The steel shaft of a vane motor has a 10 mm hub with two opposite paddles, 2 mm thick, 24.8 across and 15 long, and it swings in a chamber 28 mm across and 18 long with 1.5 mm corners. This part must close the gaps between paddles and chamber and between the hub's ends and the end walls, at up to 0.7 MPa from either side and 1.05 at proof, with as little drag as possible, since the motor has to start at 0.15 MPa. The bore is split 2 mm from mid-length and is 0.05 mm larger in radius there; fixed pads touch the steel of the paddles between radius 8 and 10 and 4 mm either side of mid-length. Two fixed stoppers between the paddles carry seals that run on the hub from end wall to end wall, so whatever lengthens the hub must be flush with its 10 mm. Yearly need: 4,000.

Separate strips would leak where vane and hub meet, so the seal is one nitrile piece, moulded on the finished shaft and bonded to it.

Round each paddle runs a frame 3.6 mm thick, which gives 0.8 mm of rubber on each face. It ends 0.5 mm short of the chamber. Only a lip goes on from there, tapering from 0.9 mm to a band of 0.3, and it is squeezed by 0.2. The thin lip keeps drag down. Where the bore is wider at the split, 0.15 mm of squeeze remains.

The hub's ends have a ring with the same 0.3 mm band. It tapers on the inside only, so its outside stays flush with the hub for the stoppers' seals. The lip's corners are rounded to 1.7 mm to follow the chamber's.

A window in each face leaves the steel bare out to radius 10.6 and 5.7 mm either side of the middle, so the pads never strike rubber.

The model, in FreeCAD:

```python
"""Vane seal. Bonded to the shaft: a frame with a tapered lip round each vane, and at each end of the hub a ring whose lip has the same band but tapers on the inside only."""

import FreeCAD as App
import Part
from FreeCAD import Vector
import math

SLIP = 0.02  # off a shaft that slides into its hole
BORE_D = 28
CHAMBER_L = 18
CHAMBER_R = 1.5
SHAFT_D = 6
HUB_D = 10
SHAFT_FRONT, SHAFT_REAR = 34, -27.5
PADDLE_T, PADDLE_D, PADDLE_L, PADDLE_R = 2, 24.8, 15, 0.5
PADDLE_ROOT_R = 25.4 / 8  # the hub is polished between the roots, where the stopper seals run
VANE_T, VANE_GAP, VANE_LAP, VANE_WINDOW_R = 3.6, 0.5, 1.8, 1
LIP_ROOT, LIP_BAND, SQUEEZE = 0.9, 0.3, 0.2  # a tapered lip, which presses with 0.75 N/mm


def rounded_rectangle(width, height, radius, x, y=0):
    """A closed wire parallel to the YZ plane, centred on (x, y, 0)."""
    corners = []
    for start, way_y, way_z in ((0, 1, 1), (90, -1, 1), (180, -1, -1), (270, 1, -1)):
        centre = Vector(x, y + way_y * (width / 2 - radius), way_z * (height / 2 - radius))
        angles = [math.radians(start + a) for a in (0, 45, 90)]
        corners.append([centre + Vector(0, radius * math.cos(a), radius * math.sin(a)) for a in angles])
    edges = []
    for corner, following in zip(corners, corners[1:] + corners[:1]):
        edges.append(Part.Arc(*corner).toShape())
        edges.append(Part.LineSegment(corner[2], following[0]).toShape())
    return Part.Wire(edges)


def make_vane_shaft():
    bottom = Vector(0, 0, -PADDLE_L / 2)
    core = Part.makeCylinder(HUB_D / 2, PADDLE_L, bottom)
    core.rotate(Vector(0, 0, 0), Vector(0, 0, 1), 90)
    paddles = Part.makeBox(PADDLE_T, BORE_D, PADDLE_L, Vector(-PADDLE_T / 2, -BORE_D / 2, -PADDLE_L / 2))
    shaft = core.fuse(paddles).removeSplitter()
    # The upright edges where the paddles meet the hub
    roots = [
        e for e in shaft.Edges
        if e.BoundBox.ZLength > PADDLE_L / 2
        and math.hypot(e.CenterOfMass.x, e.CenterOfMass.y) < HUB_D / 2 + 0.01
    ]
    shaft = shaft.makeFillet(PADDLE_ROOT_R, roots)
    disc = Part.makeCylinder(PADDLE_D / 2, PADDLE_L, bottom)
    disc = disc.makeFillet(PADDLE_R, [e for e in disc.Edges if isinstance(e.Curve, Part.Circle)])
    journal = Part.makeCylinder((SHAFT_D - SLIP / 2) / 2, SHAFT_FRONT - SHAFT_REAR, Vector(0, 0, SHAFT_REAR))
    return shaft.common(disc).fuse(journal).removeSplitter()


squeeze = SQUEEZE

window_in, window_out = HUB_D / 4, PADDLE_D / 2 - VANE_LAP
hub, tip, frame = HUB_D / 2, CHAMBER_L / 2 + squeeze, CHAMBER_L / 2 - VANE_GAP
flank = (LIP_ROOT - LIP_BAND) / 2

# The lip tapers from its root on the frame to the band
root_size = (BORE_D - 2 * VANE_GAP, 2 * frame, CHAMBER_R - VANE_GAP)
band_size = (BORE_D + 2 * squeeze, 2 * tip, CHAMBER_R + squeeze)
lip = Part.makeLoft([
    rounded_rectangle(*root_size, -LIP_ROOT / 2),
    rounded_rectangle(*band_size, -LIP_BAND / 2),
    rounded_rectangle(*band_size, LIP_BAND / 2),
    rounded_rectangle(*root_size, LIP_ROOT / 2),
], True, True)

body = Part.Face(rounded_rectangle(*root_size, -VANE_T / 2)).extrude(Vector(VANE_T, 0, 0))
seal = body.fuse(lip).removeSplitter()

for way in (1, -1):
    window = rounded_rectangle(
        window_out - window_in, PADDLE_L - 2 * VANE_LAP, VANE_WINDOW_R,
        -VANE_T, way * (window_in + window_out) / 2)
    seal = seal.cut(Part.Face(window).extrude(Vector(2 * VANE_T, 0, 0)))

ring = [(0, frame), (hub - LIP_BAND - flank, frame), (hub - LIP_BAND, tip), (hub, tip)]
ring += [(r, -z) for r, z in ring[::-1]]
profile = Part.Face(Part.makePolygon([Vector(0, r, z) for r, z in ring + ring[:1]]))
seal = seal.fuse(profile.revolve(Vector(0, 0, 0), Vector(0, 0, 1), 360)).removeSplitter()

seal = seal.cut(make_vane_shaft()).removeSplitter()

result = seal
Part.show(result)
```
